A patrol robot's welded frame has a rail along the top of each side. It ties the posts together and carries the lid. Distances run forward from the rail's rear end.

- Three posts of 25.4 mm square steel tube end under it, centred at 12.7, 292.3 and 629.3 mm; the front post's face is flush with the rail's end.
- Cross tubes of the same section butt against its inner side at 12.7, 386.3 and 629.3 mm.
- The lid's rubber feet stand on it, 25.4 mm above the post tops, at 39.3, 239.3 and 381.3 mm.
- A lid stay swings on an M5 screw that passes level through the rail at 361.8 mm, at mid-height.
- Worst load: a person sits on the lid, and one foot at 381.3 mm takes 1,000 N.
- Damp air and road spray; 400 a year.

The rail has to weld to square tubes on two sides and offer a flat top, so the same 25.4 mm square tube in S235 is the plain answer. It is sawn to 642 mm, which brings both ends flush with the outer posts, and needs no other shaping.

The foot at 381.3 mm stands 89 mm from the middle post in a span of 337 mm. It bends the rail with 1,000 × 89 × 248 / 337 = 65 N m. With a 1.6 mm wall the section modulus is about 1,065 mm³, so the stress is 61 MPa, far below the steel's 235.

The stay's hole is 5.2 mm and goes through both side walls at mid-height, where bending stress is near zero. The rail is coated together with the welded frame.

The part in CadQuery (millimetres):

```python
"""Top rail."""

import cadquery as cq

TUBE, TUBE_WALL, TUBE_R = 25.4, 1.6, 3
FRONT_POST_Y = 75
REAR_POST_Y = -541.6
TOP_RAIL = FRONT_POST_Y - REAR_POST_Y + TUBE
STAY_Y = -192.5


def box_tube(w, h, length):
    bore = (
        cq.Workplane("XY")
        .rect(w - 2 * TUBE_WALL, h - 2 * TUBE_WALL)
        .extrude(length)
        .edges("|Z")
        .fillet(TUBE_R - TUBE_WALL)
    )
    return cq.Workplane("XY").rect(w, h).extrude(length).edges("|Z").fillet(TUBE_R).cut(bore)


STAY_HOLE = (0, 0, STAY_Y - REAR_POST_Y + TUBE / 2)

rail = box_tube(TUBE, TUBE, TOP_RAIL).cut(
    cq.Workplane("YZ", origin=STAY_HOLE).circle(5.2 / 2).extrude(TUBE / 2 + 1, both=True)
)

result = rail
```
